This fitting goes round the top of a glass-fibre fuse tube, 35 mm in outside diameter, and must leave its mouth open. Take the tube's axis and top end as datum. A rocker 12 mm wide pivots on a 4 mm pin, 53.5 mm behind the axis and 6.5 mm down; its tail comes to rest 0.5 mm above the tube's end, and it must be able to turn up 18° and stop there, by a heel whose corner lies 6 mm in front of the pin and 5 mm below it while the tail is at rest. One end of the pin is stepped down to 3 mm for riveting. On the front, a lineman's hook needs an eye of 26 mm bore and pushes with up to 200 N to shut the fuse. Contact leaves press the rocker's pin towards the tube with 54 N. It stands outdoors, and 20,000 are wanted each year.

Eye, socket and fork point three ways, which suits a brass investment casting with slides in the wax die. Only the socket and pin holes are machined.

The collar is 28.5 mm long with a 2.9 mm wall, bored 35.2 mm to leave 0.1 mm for epoxy all round. It stops 7.5 mm below the tube's end, so the tube's own mouth meets the hot gas.

The pivot arm is a 4.5 mm flange with a 4 mm gusset below. It ends in a fork with 4 mm cheeks and a 13 mm slot, whose floor stops the rocker at 18°. A rib behind the tube carries the rocker's tail, so the tube's edge is spared.

The eye is a ring of 5 mm round section. Taken as a free ring, 200 N gives about 80 MPa, and a web to the collar stiffens it.

CAD program (build123d, mm):

```python
"""Upper ferrule. Z runs up the tube's axis, with the tube's top end at Z = 325; X points to the front."""

from math import cos, radians, sin
from build123d import *

BLEND, SMALL_BLEND = 1, 0.6  # corners of the castings
ROCKER_PIN = (4, 3, 6.5)
PIN_PLAY = 0.1
TUBE_D = 35
BOND = 0.1
COLLAR_D = 41
UPPER_COLLAR = (289, 317.5)
FLANGE_D, FLANGE_T, RIB_W = 42.5, 4.5, 4
RING_AT, RING_D, RING_BORE = (41, 300.5), 36, 26  # eye for the hook stick
PIVOT, EYE_R, FORK_T, FORK_PLAY = (-53.5, 318.5), 6, 4, 0.5
ROCKER_W = 12
ROCKER_REST = 7
ROCKER_TURN = 18
ROCKER_HEEL = 5
BASE = (Align.CENTER, Align.CENTER, Align.MIN)
HANG = (Align.CENTER, Align.CENTER, Align.MAX)
SOCKET_D = TUBE_D + 2 * BOND
FORK_W = ROCKER_W + 2 * (FORK_PLAY + FORK_T)


def outline(*points):
    return Polygon(*points, align=None)


def near(shapes, x, y=0, z=0):
    return shapes.sort_by_distance((x, y, z))[0]


FORK_FLOOR = PIVOT[0] + EYE_R * cos(radians(ROCKER_TURN)) + ROCKER_HEEL * sin(radians(ROCKER_TURN))
socket = SOCKET_D
machined = True

low, high = UPPER_COLLAR
under, rest, wall = high - FLANGE_T, PIVOT[1] + ROCKER_REST, SOCKET_D / 2 + 0.4
with BuildPart() as part:
    with Locations((0, 0, low)):
        Cylinder(COLLAR_D / 2, high - low, align=BASE)
    fillet(part.edges().sort_by(Axis.Z)[0], 1)
    with BuildSketch(Plane.XY.offset(under)):  # flange and pivot arm
        Circle(FLANGE_D / 2)
        outline((PIVOT[0], FORK_W / 2), (PIVOT[0], -FORK_W / 2), (FORK_FLOOR, -FORK_W / 2), (-10, -16), (-10, 16), (FORK_FLOOR, FORK_W / 2))
    extrude(amount=FLANGE_T)
    with BuildSketch(Plane.XZ):  # gusset
        outline((FORK_FLOOR + 1, under), (-wall, low + 9), (-wall, under))
    extrude(amount=RIB_W / 2, both=True)
    fillet([near(part.edges(), x, side * RIB_W / 2, z) for side in (1, -1)
            for x, z in (((FORK_FLOOR - FLANGE_D / 2) / 2, under), (-COLLAR_D / 2, (low + high) / 2))], BLEND)
    with BuildSketch(Plane.XZ):  # rest for the rocker, web of the ring
        outline((-FLANGE_D / 2, high), (-wall, high), (-wall, rest), (-FLANGE_D / 2, rest))
        outline((wall, low + 3), (RING_AT[0] - 12, low + 3), (RING_AT[0] - 10, under - 1), (wall + 2.5, rest - 1), (wall, rest - 1))
        with Locations(RING_AT):
            Circle((RING_D + RING_BORE) / 4, mode=Mode.SUBTRACT)
    extrude(amount=RIB_W / 2, both=True)
    fillet([e for e in part.edges(Select.NEW).filter_by(Axis.Z) if e.center().Z < under], SMALL_BLEND)
    with Locations(Plane.XZ * Pos(RING_AT)):
        Torus((RING_D + RING_BORE) / 4, (RING_D - RING_BORE) / 4)
    with Locations(Plane.XZ * Pos(PIVOT)):
        Cylinder(EYE_R, FORK_W)
    with Locations((FORK_FLOOR, 0, PIVOT[1])):
        Box(3 * EYE_R, FORK_W - 2 * FORK_T, 3 * EYE_R, align=(Align.MAX, Align.CENTER, Align.CENTER), mode=Mode.SUBTRACT)
    with Locations((0, 0, low)):
        Cylinder(socket / 2, high - low, align=BASE, mode=Mode.SUBTRACT)
    if machined:
        with Locations((PIVOT[0], 0, PIVOT[1])):
            for d, align in ((ROCKER_PIN[0], BASE), (ROCKER_PIN[1], HANG)):
                Cylinder((d + PIN_PLAY) / 2, FORK_W, rotation=(90, 0, 0), align=align, mode=Mode.SUBTRACT)

result = part.part
```
